- Keeps a stack of disc springs on the end of a drawbar, inside a hollow shaft that turns at 40,000 rpm.
- Datum: the rod's end shoulder, Ø4.16. Behind it are a 1.5 mm relief and an M3 × 0.5 thread that ends 4.7 mm behind the shoulder.
- The springs push backward through a hard ring, bore 4.18 and outside 8.18, whose rear face is level with the shoulder.
- Force: 225 N in service, 370 N at each tool release.
- Room: the shaft's Ø8.2 bore, and 6.6 mm behind the shoulder, where a motor coupling begins.
- Can be reached only from behind, down the bore; the drawbar is held from turning.
- 300 pieces a year.

No spanner reaches down a Ø8.2 bore, so the nut is a plain round one with a screwdriver slot across its rear end. It is turned from 42CrMo4 and blackened.

At Ø7.8 it slips into the bore with 0.2 mm all round and covers most of the hard ring. The ring bears on about 29 mm², so 370 N makes 13 MPa. The nut tightens against the rod's shoulder, which fixes the springs' fitted length without measuring.

It is 5.5 mm long and ends 1.1 mm short of the coupling. The slot is 1.5 mm wide and 0.8 mm deep. The rod's thread ends exactly at the slot's floor, so it doesn't block the blade. About 2.8 mm of full thread carries the load.

Nothing in the nut's shape locks it, and if it backs off, the springs no longer hold the tool at 40,000 rpm. So both threads are degreased and set with threadlocker when the nut is tightened. The drop goes into the nut's thread, not onto the rod: the rod then pushes the excess out toward the slot, away from the hard ring, which has to slide in the bore with only 0.02 mm of play.

The part in CadQuery (millimetres):

```python
"""Drawbar nut. Lies just inside the shaft's mouth and is tightened to the rod's shoulder, with threadlocker in its thread, while the drawbar is held from turning."""

import cadquery as cq

ROD_THREAD = 3
DRAW_NUT_L = 5.5
DRAW_NUT_D = 7.8
DRIVER_SLOT_W = 1.5
DRIVER_SLOT_DEPTH = 0.8


nut = (
    cq.Workplane("XY")
    .circle(DRAW_NUT_D / 2)
    .extrude(-DRAW_NUT_L)
    .faces("<Z").edges().chamfer(0.3)
    .faces(">Z").edges().chamfer(0.2)
    .faces(">Z").workplane().hole(ROD_THREAD)
)
driver_slot = (
    cq.Workplane("XY", origin=(0, 0, -DRAW_NUT_L))
    .box(DRAW_NUT_D + 1, DRIVER_SLOT_W, 2 * DRIVER_SLOT_DEPTH)
)
nut = nut.cut(driver_slot)  # screwdriver slot

result = nut
```
